- Lets a lamp glow evenly through the nose of a small drone, as one of its front lights.
- Fills an almond-shaped window, 14 x 4 mm, in a 1 mm thick ABS shell. Datum: the window's centre, 22.4 mm to the left of the aircraft's middle and 8.35 mm above its belly. The window's long axis is tilted 3°, outer end up.
- In plan the shell curves back by 4.4 × (x/32.2)² mm at a distance x from the middle. It also leans back as it rises, by about 0.8 mm over the window's 4 mm height (11°).
- A 3 mm lamp sits behind. Its tip is about 4.7 mm toward the middle and 4.1 mm behind the outer surface, and it points 45° outward.
- The nose hits walls; the lens must not be pushed out or in.
- It can be fitted only from inside the shell.
- 200,000 a year.

The lamp sits off to one side and close behind, so a clear pane would show a bright spot. Milky polycarbonate scatters the light, and it is tough enough for the nose. It is injection moulded.

The pane is 13.8 x 3.8 mm, which leaves 0.1 mm all round in the window, and it stands 0.1 mm proud. Behind the shell it widens into a rim 0.8 mm beyond the window, 15.6 x 5.6 mm and 1.1 mm thick. The rim gives the glue a face, with a 0.05 mm gap for it, and stops the lens from coming out forward. A knock from the front pushes the lens inward, and there only the glue holds it: a band 0.8 mm wide round the window, about 27 mm², which bears some 135 N at 5 MPa. The force of such a knock is not known, so glued noses must be driven against a wall, eye first, before the lens is released.

Front and back both follow the shell's curve. The lens is therefore an even 2.25 mm thick through the pane, and the rim lies flat against the wall.

CAD program (build123d, mm):

```python
"""Left eye lens. The origin is the aircraft's middle, halfway between nose and tail, at the height of its belly; x runs to the aircraft's left, the nose points to -y, and z is up."""

import functools
import math
from bisect import bisect
from itertools import accumulate
from build123d import *

WALL = 1.0
GLUE_GAP = 0.05
LID_HALF_W, LID_HALF_L, LID_TOP = 32.2, 66.45, 25.95
LID_BOW, LID_CROWN = 4.4, 3.5  # how far the ends fall back, and the top falls off, toward the sides
LID_FULLNESS = (9, 2.5)
LID_LEAN = 2.2
EYE_X, EYE_Z, EYE_W, EYE_H, EYE_TILT = 22.4, 8.35, 14, 4, 3
LENS_PROUD, LENS_PLAY, LENS_RIM, LENS_RIM_T = 0.1, 0.1, 0.8, 1.1
LOBE_STEP_Y = 58.4


def tan(degrees):
    return math.tan(math.radians(degrees))


def polar(radius, degrees):
    return radius * math.cos(math.radians(degrees)), radius * math.sin(math.radians(degrees))


def lid_section(x, out):
    """The side profile of the shell at x, moved outward by out."""
    along, up = LID_FULLNESS

    def spot(turn, at_x):
        share = (at_x / LID_HALF_W) ** 2
        z = (LID_TOP - LID_CROWN * share) * math.sin(turn) ** (2 / up)
        return Vector(at_x, (LID_HALF_L - LID_BOW * share - z * tan(LID_LEAN)) * abs(math.cos(turn)) ** (2 / along), z)

    turns = [math.pi / 4 * (1 - math.cos(math.pi * k / 600)) for k in range(601)]
    fine = [spot(t, 0) for t in turns]
    run = [0, *accumulate((b - a).length for a, b in zip(fine, fine[1:]))]
    half = []
    for k in range(16):
        i = bisect(run, run[-1] * k / 16) - 1
        normal = (spot(turns[i], x + 1) - spot(turns[i], x - 1)).cross(spot(turns[i + 1], x) - spot(turns[i], x)).normalized()
        flat = Vector(0, -normal.Y, -normal.Z * bool(k))
        half.append(spot(turns[i], x) + flat * (out / flat.dot(flat)))
    share = (x / LID_HALF_W) ** 2
    summit = Vector(x, 0, LID_TOP - LID_CROWN * share + out * math.hypot(1, 2 * LID_CROWN * x / LID_HALF_W**2))
    points = [*half, summit, *(Vector(x, -p.Y, p.Z) for p in reversed(half))]
    ways = [Vector(0, -tan(LID_LEAN), way) * (half[1].Z - half[0].Z) for way in (1, -1)]
    crown = Edge.make_spline(points, ways, parameters=list(range(len(points))), scale=False)
    return Wire([crown, Edge.make_line(points[-1], points[0])])


@functools.cache
def crown(out):
    """All that lies under the shell's top face moved outward by out; wider than the shell."""
    return Solid.make_loft([lid_section(k * (LID_HALF_W + 2) / 2, out) for k in range(-2, 3)])


@functools.cache
def eye_window(side, more=0.0):
    """The almond of an eye, run through the nose."""
    half_w, half_h = EYE_W / 2 + more, EYE_H / 2 + more
    end_r = 0.72 * EYE_H / 2 + more
    flank_r = ((half_w - end_r) ** 2 + half_h**2 - end_r**2) / (2 * (half_h - end_r))
    turn = math.degrees(math.asin((half_w - end_r) / (flank_r - end_r)))
    x, z = polar(end_r, 90 - turn)
    x += half_w - end_r
    with BuildPart() as window:
        with BuildSketch(Plane.XZ.offset(LOBE_STEP_Y - 1)):
            with BuildLine(Plane.XY * Location((side * EYE_X, EYE_Z), side * EYE_TILT)):
                for way in (1, -1):
                    ThreePointArc((way * x, way * z), (0, way * half_h), (-way * x, way * z))
                    ThreePointArc((way * x, -z), (way * half_w, 0), (way * x, z))
            make_face()
        extrude(amount=30)
    return window.part


window = functools.partial(eye_window, 1)

with BuildPart() as pane:
    add(window(-LENS_PLAY) & crown(LENS_PROUD))
    add(window(LENS_RIM) & crown(-WALL - GLUE_GAP))
    add(crown(-WALL - GLUE_GAP - LENS_RIM_T), mode=Mode.SUBTRACT)

result = pane.part
```
